On a rover's rear deck stands a small switch box, open at its sloping top, and its cover carries the emergency stop and the reset button. From the centre of the opening, measured along the slope, the box is 96 mm wide and 173 mm long, with screw bosses for 3.5 mm screws at ±40 and ±76.6 mm, each 14 mm wide and 16 mm long, and a driver tube of 11 mm bore, 20 mm outside, at 4 mm across and 35.7 mm up the slope. The stop has a 22 mm barrel, a 50 mm head and a contact block 34 x 38 mm below; the reset has a 16 mm barrel and a 20 mm head; a foam seal lies under the cover, with a spacer 7 mm across and 2 mm high round each screw, a slap on the stop counts as 200 N, it rains, and two covers a year are made.

A flat cover needs only an outline and holes, so it is laser-cut from 3 mm 5052-H32 and powder coated. It matches the box at 96 x 173 mm, with 4 mm corners.

The spacers round the screws carry the load down to the bosses, because only foam lies between them. With the stop 28.6 mm from the lower pair, 200 N bends the sheet by 200 x 28.6 x 124.6 / 153.2 = 4.7 N m. Beside the 22.5 mm hole that is about 42 MPa, well below yield.

The stop sits at -22 and -48 mm, where its contact block just clears the corner boss and its head stays within the edge. The reset goes to the other end, at 27 and 48 mm, in a 16.5 mm hole. About 73 mm lies between the two heads, so a slap on one does not press the other.

A 12 mm hole lets a driver into the tube, and four 4 mm holes take the screws.

The part in CadQuery (millimetres):

```python
"""Box lid."""

import math
import cadquery as cq

SMALL_BARREL = 16
BOX_W = 96
BOX_FRONT = -58
BOX_REAR = 112
BOX_SLOPE = 11
LID_T = 3
STOP_AT = (-22, -48)
STOP_HOLE = 22.5
RESET_AT = (27, 48)
WELL_AT = (4, 62)
WELL_BORE = 11

LID_L = (BOX_REAR - BOX_FRONT) / math.cos(math.radians(BOX_SLOPE))
LID_SCREWS = [(s * (BOX_W / 2 - 8), t * (LID_L / 2 - 10)) for s in (-1, 1) for t in (-1, 1)]
LID_WELL = (WELL_AT[0], (WELL_AT[1] - (BOX_FRONT + BOX_REAR) / 2) / math.cos(math.radians(BOX_SLOPE)))

lid = (
    cq.Workplane("XY")
    .rect(BOX_W, LID_L)
    .extrude(LID_T)
    .edges("|Z")
    .fillet(4)
)

holes = (
    cq.Workplane("XY")
    .pushPoints(LID_SCREWS)
    .circle(4 / 2)
    .pushPoints([STOP_AT])
    .circle(STOP_HOLE / 2)
    .pushPoints([RESET_AT])
    .circle((SMALL_BARREL + 0.5) / 2)
    .pushPoints([LID_WELL])
    .circle((WELL_BORE + 1) / 2)
    .extrude(LID_T)
)

result = lid.cut(holes)
```
